A gear motor turns a robot's hand through a pair of spur gears, and this is the small one. The large gear has 36 teeth of module 1, 8 mm wide, and its axis is 26 mm away; it must pass 15 N m at its peak. Measured from the motor's face, the large gear lies between 21 and 29 mm. The motor's shaft is 6 mm across with a flat, 21 mm long, and isn't meant to bear side load. Two bronze bushes are ready on the axis: one with a 10 mm bore from 7 to 15 mm, and one with an 8 mm bore from 30 to 38 mm in a hole that ends at 39.5 mm. It runs slowly, both ways, 300 pieces a year.

The centre distance of 26 mm leaves 16 teeth for this gear. At 15 N m the large gear's 18 mm radius gives 833 N at the teeth. Over 8 mm of width that bends the tooth roots with about 833 / (8 × 0.3) = 350 MPa, so the piece is 42CrMo4, turned and hobbed, with induction-hardened teeth.

A journal on each side of the teeth runs in the bushes, so the motor's shaft carries torque only. The front one is 7.96 mm across. The rear one is 9.96 mm, because it is hollow: a 6 mm bore, 16 mm deep, takes the shaft and leaves a 2 mm wall. Both are ground after hardening, which distorts them.

Between the rear journal and the teeth a 13 mm collar holds an M3 set screw on the shaft's flat. The shaft is also bonded in, because 15 × 16 / 36 = 6.7 N m is too much for that screw alone.

CAD program (CadQuery, mm):

```python
"""Roll pinion. The motor's face is z = 36, and its shaft points to +z."""

from math import acos, cos, degrees, pi, radians, sin, tan
import cadquery as cq

LEAD_IN = 0.5


def polar(r, angle):
    return r * cos(radians(angle)), r * sin(radians(angle))


ROLL_BEARING_ZS = (66, 101)
ROLL_TEETH = (36, 16)
ROLL_GEAR_Z = 57
ROLL_GEAR_W = 8
ROLL_BLOCK_Z = 51
PLATE_BUSH = (10, 12, 8)
HOUSING_BUSH = (8, 10, 8)
PINION_SCREW_Z = 54.2
PINION_JOURNALS = [(PLATE_BUSH[0] / 2 - 0.02, ROLL_BLOCK_Z - PLATE_BUSH[2], ROLL_BLOCK_Z + 0.3), (HOUSING_BUSH[0] / 2 - 0.02, ROLL_GEAR_Z + ROLL_GEAR_W, ROLL_BEARING_ZS[0] + HOUSING_BUSH[2])]  # radius, from, to


def tooth_outline(plane, module, teeth, backlash, start=0):
    """An involute wheel of 20 degrees; the middle of a tooth lies at start."""
    pitch = module * teeth / 2
    base, root, tip = pitch * cos(radians(20)), pitch - 1.25 * module, pitch + module
    involute = lambda r: tan(acos(min(base / r, 1))) - acos(min(base / r, 1))
    half = lambda r: degrees((pi * module / 2 - backlash) / (2 * pitch) + involute(pitch) - involute(r))
    low, step = max(base, root), 360 / teeth
    wheel = plane.moveTo(*polar(root, start - half(root)))
    for k in range(teeth):
        mid = start + k * step
        at = lambda r, way: polar(r, mid + way * half(r))
        if low > root:
            wheel = wheel.lineTo(*at(low, -1))
        wheel = (
            wheel.threePointArc(at((low + tip) / 2, -1), at(tip, -1))
            .threePointArc(polar(tip, mid), at(tip, 1))
            .threePointArc(at((low + tip) / 2, 1), at(low, 1))
        )
        if low > root:
            wheel = wheel.lineTo(*at(root, 1))
        wheel = wheel.threePointArc(polar(root, mid + step / 2), polar(root, mid + step - half(root)))
    return wheel.close()


def make_roll_pinion():
    """A journal on each side of its teeth takes their force, so the motor's shaft carries torque only."""
    (rear, z0, shoulder), (front, _, z1) = PINION_JOURNALS
    gear = tooth_outline(
        cq.Workplane("XY", origin=(0, 0, ROLL_GEAR_Z)), 1, ROLL_TEETH[1], 0.08, 180 / ROLL_TEETH[1]
    ).extrude(ROLL_GEAR_W)
    shaft = (
        cq.Workplane("XZ")
        .polyline([
            (0, z0),
            (rear - LEAD_IN, z0),
            (rear, z0 + LEAD_IN),
            (rear, shoulder),
            (6.5, shoulder),
            (6.5, ROLL_GEAR_Z + 1),
            (front, ROLL_GEAR_Z + 1),
            (front, z1 - LEAD_IN),
            (front - LEAD_IN, z1),
            (0, z1),
        ])
        .close()
        .revolve(360, (0, 0), (0, 1))
    )
    bore = cq.Workplane("XY", origin=(0, 0, z0)).circle(6 / 2).extrude(ROLL_GEAR_Z + 2 - z0)
    screw = cq.Workplane("YZ", origin=(6.5, 0, PINION_SCREW_Z)).circle(3 / 2).extrude(-6)
    return gear.union(shaft).cut(bore).cut(screw)


result = make_roll_pinion()
```
